- The pushing member of a 12-ton bottle jack, sliding 145 mm.
- Lower end: stands on the piston's flat shoulder. The piston's spigot, 27.07 mm in diameter and 18 mm long, is pressed into it.
- Guide: a 40 mm bore in the cylinder's cap, with an O-ring. The cap is put on over the ram's top.
- Upper end: takes an extension screw, Tr 24 x 5, with a 90 mm shank, which has no full thread in its top 10 mm, and a 20 mm high saddle that rests on the ram when screwed home. From piston shoulder to saddle top is then 181 mm.
- The screw must run out 60 mm and no further. It carries a 25 mm washer and an 8 mm high screw head on its lower end, fitted from below.
- Load: 107 kN in compression.
- Oil inside, workshop dust outside.
- 3,000 a year.

A hollow bar 161 mm long: the 181 mm available less the saddle. It is 42CrMo4, bought quenched and tempered, then turned, bored, threaded, ground to 39.9 mm and blackened. Grinding gives the O-ring a smooth surface and leaves 0.1 mm in the cap.

The top 30 mm is the nut for the screw. Six turns carry 107 kN at about 106 MPa on the flanks. When the screw is barely off its seat, the unthreaded top of its shank is still in the nut, and only four turns carry the load, at about 158 MPa. Below the nut the bore opens to 26 mm, so the 25 mm washer travels with the screw and meets the nut's underside after 90 − 30 = 60 mm.

The lowest 22 mm is bored 27 mm for the spigot, wide enough for the washer to go in first. This is the thinnest section: 678 mm², or 158 MPa. The chamfered end face bears 196 MPa on the piston.

A 3 mm taper at the top leads the cap's O-ring on.

The part in CadQuery (millimetres):

```python
"""Ram."""

from math import radians, tan
import cadquery as cq

HEIGHT = 1290
BEAM = (90, 43, 6)
BEAM_Z = HEIGHT - BEAM[0]
SADDLE_PLATE = (100, 10, 140)
BAR_Z = 965
JACK_H = BEAM_Z - SADDLE_PLATE[1] - BAR_Z
FLOOR_Z = 21
PISTON_H = 23
RAM_Z = FLOOR_Z + PISTON_H
SPIGOT_D = 27
SPIGOT_L = 18
GLAND_D = 40
SADDLE_H = 20
RAM_D, RAM_L = GLAND_D - 0.1, JACK_H - SADDLE_H - RAM_Z
SCREW_D, SCREW_PITCH, FLANKS, THREAD_DEPTH, ROOT_W = 24, 5, 30, 2.75, 1.75  # Tr 24 x 5, ISO 2904
NUT_BORE = SCREW_D - SCREW_PITCH
NUT_ROOT = NUT_BORE + 2 * THREAD_DEPTH
RAM_NUT = 30
RAM_BORE = 26
RAM = [(RAM_D - 1, 0), (RAM_D, 0.5), (RAM_D, RAM_L - 3), (RAM_D - 2, RAM_L)]
RAM_IN = [(SPIGOT_D + 1.6, 0), (SPIGOT_D, 0.8), (SPIGOT_D, SPIGOT_L + 4), (RAM_BORE, SPIGOT_L + 4), (RAM_BORE, RAM_L - RAM_NUT),
          (NUT_BORE, RAM_L - RAM_NUT), (NUT_BORE, RAM_L)]


def turned(outline):
    points = [(0, outline[0][1]), *[(d / 2, z) for d, z in outline], (0, outline[-1][1])]
    return cq.Workplane("XZ").polyline(points).close().revolve(360, (0, 0, 0), (0, 1, 0))


def trapezoidal(body, root, crest, low, turns):
    """Cuts a right-hand thread; on +x, the middle of its groove starts at z = low."""
    mouth = crest / 2 + (crest - root) / 10
    half = ROOT_W / 2 + abs(mouth - root / 2) * tan(radians(FLANKS / 2))
    helix = cq.Wire.makeHelix(SCREW_PITCH, SCREW_PITCH, root / 2)
    turn = (
        cq.Workplane("XZ")
        .polyline([(root / 2, -ROOT_W / 2), (mouth, -half), (mouth, half), (root / 2, ROOT_W / 2)])
        .close()
        .sweep(helix, isFrenet=True)
    )
    for i in range(turns):
        body = body.cut(turn.translate((0, 0, low + i * SCREW_PITCH)))
    return body


ram = turned(RAM).cut(turned(RAM_IN))
result = trapezoidal(ram, NUT_ROOT, NUT_BORE, RAM_L - RAM_NUT - SCREW_PITCH / 2, RAM_NUT // SCREW_PITCH + 1)
```
